Job: a balance mass that stands out in front of a test table's swinging frame. Eight a year.

It bolts to the front of a steel plate, 490 mm wide, 120 mm high and 20 mm thick. Four countersunk M12 × 45 screws come through the plate from behind, at 80 mm across and 70 mm up. The plate's front lies 330 mm ahead of the frame's middle plane, and its centre 807 mm from the turning axis, measured along that plane.

We need at least 18 kg m of moment about the middle plane. No corner may pass 1,200 mm from the turning axis. 

Top speed is 500 deg/s. Fitters hang the bar from a hoist while they screw it on.

A steel bar, 130 × 120 mm and 335 mm long, weighs 40 kg with its holes. Its centre lies 330 + 167.5 = 497 mm ahead of the middle plane, which gives 20 kg m. Its far corner sweeps √(665² + 867²) = 1,093 mm.

The shape is that of stock, so the bar is sawn from flat bar in mild steel S235. Only the holes and the broken edges of the sawn ends need a machine; blackening keeps rust off.

At 8.73 rad/s the bar pulls forward with 40 × 0.497 × 76 = 1.5 kN and sideways with 40 × 0.807 × 76 = 2.5 kN. With its own weight added, the sideways load levers about 2.7 kN onto the worst screw, well within an M12. The threads are 29 mm deep.

Two 20 mm cross holes, at 75 and 235 mm, lie on either side of the centre of mass and take lifting bars.

The part in build123d (millimetres):

```python
"""Weight bar. z = 0 on the plate's front, 330 mm ahead of the frame's middle plane; z points forward, x across and y up the plate, from its centre."""

import math
from dataclasses import dataclass
from build123d import *

THREAD_PITCH = {4: 0.7, 5: 0.8, 6: 1, 8: 1.25, 10: 1.5, 12: 1.75, 16: 2, 20: 2.5, 24: 3, 30: 3.5}
CLEARANCE = {4: 4.5, 5: 5.5, 6: 6.6, 8: 9, 10: 11, 12: 13.5, 16: 17.5, 20: 22}
CAP_HEAD = {4: 7, 5: 8.5, 6: 10, 8: 13, 10: 16, 12: 18, 16: 24, 20: 30, 30: 45}  # ISO 4762
SUNK_HEAD = 2.24  # ISO 10642, times the thread
DRILL_POINT = 0.3  # times the drill
DOWN = (Align.CENTER, Align.CENTER, Align.MAX)
HERE = [Location()]
FLIP = Rot(180, 0, 0)
X_ENDS = [Rot(0, -90, 0), Rot(0, 90, 0)]  # z outward along an axis that lies in x


def grid(xs, ys):
    return [(x, y) for x in xs for y in ys]


def both(value):
    return (-value, value)


def places(spots, z=0, frames=HERE, flip=False):
    return [frame * Pos(x, y, z) * (FLIP if flip else Location()) for frame in frames for x, y in spots]


@dataclass(frozen=True)
class Holes:
    """Like holes, each sunk along -z of its place: plain, reamed, tapped, countersunk or counterbored."""

    kind: str
    size: float
    depth: float
    at: list
    through: bool = True
    sink: float = 0  # depth of a counterbore
    fine: float = 0  # pitch of a fine thread

    @property
    def pitch(self):
        return self.fine or THREAD_PITCH[self.size]

    @property
    def drill(self):
        if self.kind == "tapped":
            return math.ceil((self.size - self.pitch) * 10 - 1e-6) / 10
        return CLEARANCE[self.size] if self.kind in ("countersunk", "counterbored") else self.size

    @property
    def drilled(self):
        return self.depth + (3 * self.pitch if self.kind == "tapped" and not self.through else 0)

    @property
    def mouth(self):
        return SUNK_HEAD * self.size if self.kind == "countersunk" else CAP_HEAD[self.size] + 2


@dataclass(frozen=True)
class Screws:
    """A set of screws: thread, length, the thickness that they clamp, and their spots."""

    m: int
    length: int
    grip: float
    spots: list
    norm: str = "ISO4762"

    @property
    def name(self):
        return f"{self.norm} M{self.m}x{self.length}"

    @property
    def reach(self):
        return math.ceil(self.length - self.grip + 2 * THREAD_PITCH[self.m])

    def at(self, z=0, frames=HERE, flip=False):
        return places(self.spots, z, frames, flip)

    def clear(self, wall, z=0, frames=HERE, flip=False, sink=0):
        if self.norm == "ISO10642":
            return Holes("countersunk", self.m, wall, self.at(z, frames, flip))
        if sink:
            return Holes("counterbored", self.m, wall, self.at(z, frames, flip), sink=sink)
        return Holes("plain", CLEARANCE[self.m], wall, self.at(z, frames, flip))

    def tapped(self, z=0, frames=HERE, flip=False, wall=0):
        return Holes("tapped", self.m, wall or self.reach, self.at(z, frames, flip), through=bool(wall))


LUG_H = 120
WEIGHT_PLATE, WEIGHT_BAR, WEIGHT_EDGE = (490, LUG_H, 20), (130, LUG_H, 335), 3
BAR_SCREWS = Screws(12, 45, WEIGHT_PLATE[2], grid(both(40), both(35)), "ISO10642")
BAR_HOLES, BAR_HOLE_D = (75, 235), 20


def sink(*rows):
    """Cuts rows of holes into the part that is being built."""
    for holes in rows:
        with Locations(*holes.at):
            Cylinder(holes.drill / 2, holes.drilled, align=DOWN, mode=Mode.SUBTRACT)
            if holes.kind == "tapped":
                Cylinder(holes.size / 2, holes.depth, align=DOWN, mode=Mode.SUBTRACT)
            if holes.kind == "countersunk":
                Cone(holes.drill / 2, holes.mouth / 2, (holes.mouth - holes.drill) / 2, align=DOWN, mode=Mode.SUBTRACT)
            if holes.kind == "counterbored":
                Cylinder(holes.mouth / 2, holes.sink, align=DOWN, mode=Mode.SUBTRACT)
            if not holes.through:
                with Locations((0, 0, -holes.drilled)):
                    Cone(0, holes.drill / 2, DRILL_POINT * holes.drill, align=DOWN, mode=Mode.SUBTRACT)


WEIGHT_BAR_HOLES = [BAR_SCREWS.tapped(flip=True), Holes("plain", BAR_HOLE_D, WEIGHT_BAR[0], [Pos(WEIGHT_BAR[0] / 2, 0, z) * X_ENDS[1] for z in BAR_HOLES])]
size = WEIGHT_BAR
radius = WEIGHT_EDGE
holes = WEIGHT_BAR_HOLES

with BuildPart() as part:
    with BuildSketch():
        RectangleRounded(size[0], size[1], radius)
    extrude(amount=size[2])
    sink(*holes)

result = part.part
```
